A 360 g battery is strapped to the flat roof of a quadcopter, and something has to keep it from sliding and from resting on screw heads. In full climb the battery presses down with 35 N. Measured from the centre of the aircraft, nose toward -y, button heads 5.7 mm across and 1.65 mm high stand on the roof at (±15.5, -28.5), (±17.5, 28.5) and (±9.5, 80). The roof has openings on both sides that must stay clear: x from 4 to 7.6 between y = -21 and 23, and x from 4 to 9.2 between y = 34 and 69, with slanted ends, so that the outer side runs only from y = 36.5 to 66. A lead outlet ends at y = -34.4. The roof is at least 32 mm wide up to y = 67, and 28 mm behind y = 73. It is wider round the front four heads: 38.6 mm from y = -46 to -21, narrowing to 32 mm at y = -16.5, and 42.6 mm from y = 23 to 32, narrowing to 32 mm at y = 17 and to 33.6 mm at y = 37. It is used outdoors, and 1,000 are needed a year.

Rubber gives the grip, and a flat shape can be die-cut from sheet and stuck down with an adhesive back. The thickness follows from the screw heads: at 2 mm the surface lies 0.35 mm above them, so the battery rests on rubber and not on steel.

The outline runs from y = -33.5 to 73.5, which stops short of the lead outlet and the rear screws. It is notched round the other four heads with half a millimetre or so to spare at the closest place. Four slots lie over the roof's openings, at least 0.6 mm larger all round, so that a pad stuck on slightly askew doesn't cover them. The narrowest web left between slot and edge is about 3 mm, wide enough to come out of the die and be laid down without tearing. Corners have a 0.6 mm radius.

The model, in CadQuery:

```python
"""Battery pad."""

import cadquery as cq

PAD_T = 2
PAD_EDGE = [(3.5, -28.5), (9, -33.5), (12.2, -32), (12.2, -26.5), (14.3, -24.8), (18, -23.8), (18, -21), (15, -17), (15, 18), (19.5, 22), (19.5, 25), (15.8, 25), (14, 27), (14, 30), (15.8, 32), (19.5, 32), (19.5, 33.5), (15.8, 37), (15.5, 67), (10.5, 73.5)]
PAD_CORNER = 0.6
PAD_SLOTS = [[(3.3, -24), (7, -27.5), (9.3, -27.5), (9.3, -22), (8.2, -19), (8.2, 19.5), (10.9, 22.5), (10.9, 27.5), (3.3, 25)], [(3.3, 31.5), (9.8, 35), (9.8, 67), (3.3, 70.3)]]


def whole(half):
    """The closed outline that a left half and its mirror image make."""
    return [*half, *((-x, y) for x, y in reversed(half))]


pad = cq.Workplane("XY").polyline(whole(PAD_EDGE)).close().extrude(PAD_T)

for points in PAD_SLOTS:
    window = cq.Workplane("XY").polyline(points).close().extrude(PAD_T)
    pad = pad.cut(window).cut(window.mirror("YZ"))

result = pad.edges("|Z").fillet(PAD_CORNER)
```
